This is the floor of a 10.3 kg benchtop diluter, 300 a year; positions are in mm from the arm post's axis, near its centre of mass, x to the right and y to the rear. It takes two pump uprights, whose tabs of 2 x 12 enter at (±178.5, 42) and (±85, -12), turned 30°; a weighing unit on M4 posts at (±66.5, -91) and (±66.5, -163); a bearing block on M4 screws at (±10, 28.5); a shelf on M4 at (±54, -41.5); a rear plate, 174 wide, on M4 at (±72, 132) with its outer face at y = 142.5; a transformer's M5 bolt at (37, 84); the mains earth's M4 stud, pressed into a 4 mm hole at (-61, 45); and a display stand that reaches y = -260. The 21 mm post drains through it at (0, 0), salty diluent stands on it, and a hand may push down with 100 N on a pump at (±212, -50).

Salt water rules out plain steel, so the floor is 304 sheet, 2 mm thick, laser cut and left flat. Its outline follows what stands on it: a nose of 65 mm radius under the display, a waist, two slanted seats for the uprights, and a straight rear edge.

The push on a pump decides the feet. With feet only at the nose and at (±118, 85), about 63 N at that corner would tip the machine. Feet at (±139, 2) raise this to 101 N x 121 mm / 89 mm = 137 N. Two more, at (±50, -88), hold the sheet up under the weighing unit. All seven holes are 8.7 mm, for M6 clinch nuts.

The uprights' slots are 0.2 mm larger than the tabs, so the tabs locate the uprights for welding. A 23 mm hole lets the post pass through, so its drips fall below the floor. A 4 mm hole at y = -195 pins the display stand for welding.

The model, in CadQuery:

```python
"""Base."""

import math
import cadquery as cq

SIDES = (-1, 1)
CLEAR = {3: 3.4, 4: 4.5, 5: 5.5, 6: 6.6}
CLINCH = {3: (4.2, 6.3, 1.5), 4: (5.4, 7.9, 2), 5: (6.4, 8.7, 2), 6: (8.7, 11, 4)}  # shank, body, height
STANDOFF = {3: 4.2, 4: 7.1}
THICK, THIN = 2, 1.5
NOSE_Y, NOSE_R, NOSE_ANGLE = -286, 65, 19
WAIST = (97.5, -50)
WING_SEAT = (65, 178.5, 90, 35)  # inner and outer edge, front and rear edge, in the pump's slant
NOSE_FOOT, REAR_FOOT = (0, -250.5), (118, 85)  # the rear feet
SCALE_FOOT = (50, -88)  # under the cradle; the base then rings at 38 Hz, well over the rollers' beat of 20
NOSE_HOLE = (-269, 5)
BASE_HOLES = [(82, -99, 4.5), (62, -184, 5.5), (30.5, -58, 6.5), (70, -141, 22), (97, 39, 10), (98, 54, 10)]  # x, y, diameter; in pairs
DRAIN_D = 23  # the post passes through it, so that what runs down its bore leaves under the base
JIG_HOLE = (0, -195, 4)  # pins the display bracket for welding
EARTH_AT = (-61, 45)
PUMP_ANGLE, PUMP_OUT, PUMP_AHEAD = 30, 121.5, 95


def slanted(out, ahead):
    """A place on the base, from its distances from the post, along the right pump's wing and forward, square to it."""
    a = math.radians(PUMP_ANGLE)
    return out * math.cos(a) + ahead * math.sin(a), out * math.sin(a) - ahead * math.cos(a)


PUMP_FOOT_AHEAD = 68  # a foot under each pump's axis bears the push that shuts its lid
PUMP_FOOT = slanted(PUMP_OUT, PUMP_FOOT_AHEAD)
FEET = [NOSE_FOOT, *((s * x, y) for x, y in (REAR_FOOT, PUMP_FOOT, SCALE_FOOT) for s in SIDES)]
PLATE_T = 8
WING_W = 110
TAB_Y = 34
TAB_L = 12
TAB_PLAY = 0.2
TOE_SCREWS = [(s * 54, -41.5) for s in SIDES]
REAR_Y = 141
REAR_W = 174
REAR_FOOT_SCREWS = [(s * 72, 132) for s in SIDES]
TOROID_AT = (37, 84)
BLOCK_SCREW_Y = 28.5
BLOCK_SCREW_X = 10
SCALE_Y = -127
CRADLE_MOUNTS = [(sx * 66.5, sy * 36) for sx in SIDES for sy in SIDES]


def on_nose(angle):
    """A point of the nose's arc."""
    a = math.radians(angle)
    return NOSE_R * math.cos(a), NOSE_Y + NOSE_R + NOSE_R * math.sin(a)


inner, outer, front, rear = WING_SEAT
base = (
    cq.Workplane("XY")
    .moveTo(0, NOSE_Y)
    .threePointArc(on_nose(-(90 + NOSE_ANGLE) / 2), on_nose(-NOSE_ANGLE))
    .tangentArcPoint(WAIST, relative=False)
    .lineTo(*slanted(inner, front))
    .lineTo(*slanted(outer, front))
    .lineTo(*slanted(outer, rear))
    .lineTo(REAR_W / 2, REAR_Y + THIN)
    .lineTo(0, REAR_Y + THIN)
    .close()
    .extrude(THICK)
    # the corners behind the waist
    .edges("|Z")
    .filter(lambda e: e.Center().x > 1 and e.Center().y > WAIST[1] + 1)
    .fillet(3)
    .mirror("YZ", union=True)
)

holes = [(s * x, y, d) for x, y, d in BASE_HOLES for s in SIDES]
holes += [(0, *NOSE_HOLE), (0, 0, DRAIN_D), JIG_HOLE, (*EARTH_AT, 4), (*TOROID_AT, CLINCH[5][0])]
holes += [(*at, CLINCH[6][0]) for at in FEET] + [(*at, CLINCH[4][0]) for at in TOE_SCREWS + REAR_FOOT_SCREWS]
holes += [(x, SCALE_Y + y, STANDOFF[4]) for x, y in CRADLE_MOUNTS]
holes += [(s * BLOCK_SCREW_X, BLOCK_SCREW_Y, CLEAR[4]) for s in SIDES]
drills = cq.Workplane("XY")
for x, y, d in holes:
    drills = drills.moveTo(x, y).circle(d / 2)
base = base.cut(drills.extrude(THICK))

# slots for the tabs of the pumps' wings
for side in SIDES:
    slots = (
        cq.Workplane("XY")
        .transformed(rotate=(0, 0, side * PUMP_ANGLE))
        .pushPoints([(side * PUMP_OUT + s * (WING_W - THICK) / 2, PLATE_T + TAB_Y - PUMP_AHEAD) for s in SIDES])
        .rect(THICK + TAB_PLAY, TAB_L + TAB_PLAY)
        .extrude(THICK)
    )
    base = base.cut(slots)

result = base
```
